Each thruster of an inspection ROV needs a shroud that guides the water, carries the motor and fairs the hub's tail. All lengths run from the inlet face along the thruster's axis. The propeller is 79 mm in diameter, with a 40 mm hub that ends at 36 mm; it runs both ways and gives 45 N. The motor's carrier has four arms at right angles, with tips 8 mm wide that reach 43.5 mm from the axis between 4 and 14 mm; three have radial M3 threads at 9 mm, the fourth, on the mounting side, has no screw. The mount is flat, 52 mm from the axis, with four 3.4 mm holes on a 19 mm square centred at 30 mm. A neighbouring thruster leaves 75 mm of length, and nothing may stand out more than 55 mm from the axis. Fresh and salt water; 160 a year.

The water surfaces decide the process: curved inside and out, with struts and a hollow tail. Tough resin, printed in one piece with the inlet up, makes them smooth and keeps supports out of the arm seats.

The throat is 81 mm, which leaves 1 mm round the blades. The inlet lip is rounded and the outlet opens to 90 mm, since water passes both ways. The shroud is 50 mm long.

Four seats, 14 mm deep with 0.2 mm of play a side, take the carrier's arms, so the motor comes out through the inlet. Three notches sink the screw heads, and a slotted ledge closes each one.

Four 3 mm struts hold a tail cone that starts 1 mm behind the hub at the same 40 mm diameter and ends at 72 mm. Its wall is 2 mm, and a 1.5 mm hole at the tip lets the air out.

The pad is 28 mm square. Its M3 inserts are bonded with epoxy into drilled holes.

The part in CadQuery (millimetres):

```python
"""Duct."""

import cadquery as cq

CLEAR = {2: 2.4, 2.5: 2.9, 3: 3.4, 4: 4.5, 5: 5.5}
INSERT_L = 6
BONDED_INSERT_HOLE = 4.8
DUCT_L, DUCT_R, THROAT_R, EXIT_R, EXIT_WALL, LIP_R, DUCT_CREASE = 50, 50.5, 40.5, 47.5, 2.5, 47, 20
PAD_X, PAD_Z, PAD_SIZE, PAD_PITCH = 52, 30, 28, 19  # four M3 on a 19 mm square
HUB_D, CONE_WALL, DRAIN_D = 40, 2, 1.5
STRUT_T, STRUT_START, TAIL_START, TAIL_TIP = 3, 41.5, 37, 72
NOTCH_W, NOTCH_R, ARM_SCREW_Z, ARM_SCREW_ANGLES = 11, 48, 9, (90, 180, 270)  # the fourth arm only sits in its seat
LEDGE_W, LEDGE_R, LEDGE_Z, LEDGE_SLOT = 13, 51.5, (15, 22), (1.5, 10, 2)  # a slotted ledge closes each notch
ARM_TIP_W = 8
ARM_TIP_R = 43.5
ARM_TIP_Z = (4, 14)
ARM_PLAY = 0.2


def block(xs, ys, zs):
    size = [abs(b - a) for a, b in (xs, ys, zs)]
    return cq.Workplane("XY").box(*size).translate((sum(xs) / 2, sum(ys) / 2, sum(zs) / 2))


def turned(body, angle):
    return body.rotate((0, 0, 0), (0, 0, 1), angle)


def ogive(r, start, shoulder, tip):
    """A fairing: straight from start to shoulder, then curved to a blunt point."""
    return (
        cq.Workplane("XZ")
        .moveTo(0, tip)
        .lineTo(0, start)
        .lineTo(r, start)
        .lineTo(r, shoulder)
        .bezier([(r, (shoulder + tip) / 2), (0.45 * r, tip - 0.1 * r), (0, tip)], includeCurrent=True)
        .close()
        .revolve(360, (0, 0, 0), (0, 1, 0))
    )


exit_bore = EXIT_R - EXIT_WALL
duct = (
    cq.Workplane("XZ")
    .moveTo(LIP_R, 0)
    .bezier([(DUCT_R - 1, 0), (DUCT_R, 3), (DUCT_R, ARM_SCREW_Z)], includeCurrent=True)
    .bezier([(DUCT_R, 15), (DUCT_R - 1, DUCT_CREASE)], includeCurrent=True)
    .bezier([(EXIT_R, 31), (EXIT_R, DUCT_L - EXIT_WALL / 2)], includeCurrent=True)
    .threePointArc((EXIT_R - EXIT_WALL / 2, DUCT_L), (exit_bore, DUCT_L - EXIT_WALL / 2))
    .bezier([(THROAT_R, 39), (THROAT_R, 29)], includeCurrent=True)
    .lineTo(THROAT_R, 16)
    .bezier([(THROAT_R, 7), (LIP_R - 3, 0), (LIP_R, 0)], includeCurrent=True)
    .close()
    .revolve(360, (0, 0, 0), (0, 1, 0))
)

# screw notches
notch = block((NOTCH_R, DUCT_R + 1), (-NOTCH_W / 2, NOTCH_W / 2), (-1, LEDGE_Z[0]))
ledge = block((EXIT_R - 1, LEDGE_R), (-LEDGE_W / 2, LEDGE_W / 2), LEDGE_Z)
ledge_slot = cq.Workplane("XY").box(*LEDGE_SLOT).translate(
    ((NOTCH_R + LEDGE_R) / 2, 0, LEDGE_Z[1] - LEDGE_SLOT[2] / 2)
)
for a in ARM_SCREW_ANGLES:
    duct = duct.cut(turned(notch, a)).union(turned(ledge, a)).cut(turned(ledge_slot, a))

# seats for the carrier's arms
seat = block(
    (THROAT_R - 2, ARM_TIP_R + ARM_PLAY),
    (-ARM_TIP_W / 2 - ARM_PLAY, ARM_TIP_W / 2 + ARM_PLAY),
    (-1, ARM_TIP_Z[1]),
)
for k in range(4):
    duct = duct.cut(turned(seat, 90 * k))

pad = (
    block((exit_bore - 1, PAD_X), (-PAD_SIZE / 2, PAD_SIZE / 2), (PAD_Z - PAD_SIZE / 2, PAD_Z + PAD_SIZE / 2))
    .edges("|X")
    .fillet(4)
)
duct = duct.union(pad)

strut = (
    cq.Workplane("YZ", origin=(HUB_D / 2 - 1.5, 0, (STRUT_START + DUCT_L - 0.5) / 2))
    .slot2D(DUCT_L - 0.5 - STRUT_START, STRUT_T, 90)
    .extrude(EXIT_R - HUB_D / 2 + 0.3)
)
for k in range(4):
    duct = duct.union(turned(strut, 45 + 90 * k))

duct = duct.union(ogive(HUB_D / 2, TAIL_START, DUCT_L, TAIL_TIP))
duct = duct.cut(ogive(HUB_D / 2 - CONE_WALL, TAIL_START, DUCT_L, TAIL_TIP - CONE_WALL))
drain = cq.Workplane("XY", origin=(0, 0, DUCT_L)).circle(DRAIN_D / 2).extrude(TAIL_TIP - DUCT_L)
duct = duct.cut(drain)  # lets the air out

arm_screw = (
    cq.Workplane("YZ", origin=(THROAT_R, 0, ARM_SCREW_Z))
    .circle(CLEAR[3] / 2)
    .extrude(DUCT_R - THROAT_R)
)
for a in ARM_SCREW_ANGLES:
    duct = duct.cut(turned(arm_screw, a))

inserts = (
    cq.Workplane("YZ", origin=(PAD_X, 0, PAD_Z))
    .rarray(PAD_PITCH, PAD_PITCH, 2, 2)
    .circle(BONDED_INSERT_HOLE / 2)
    .extrude(-INSERT_L - 1)
)
duct = duct.cut(inserts)  # the inserts are set in epoxy, which fills their knurl

result = duct
```
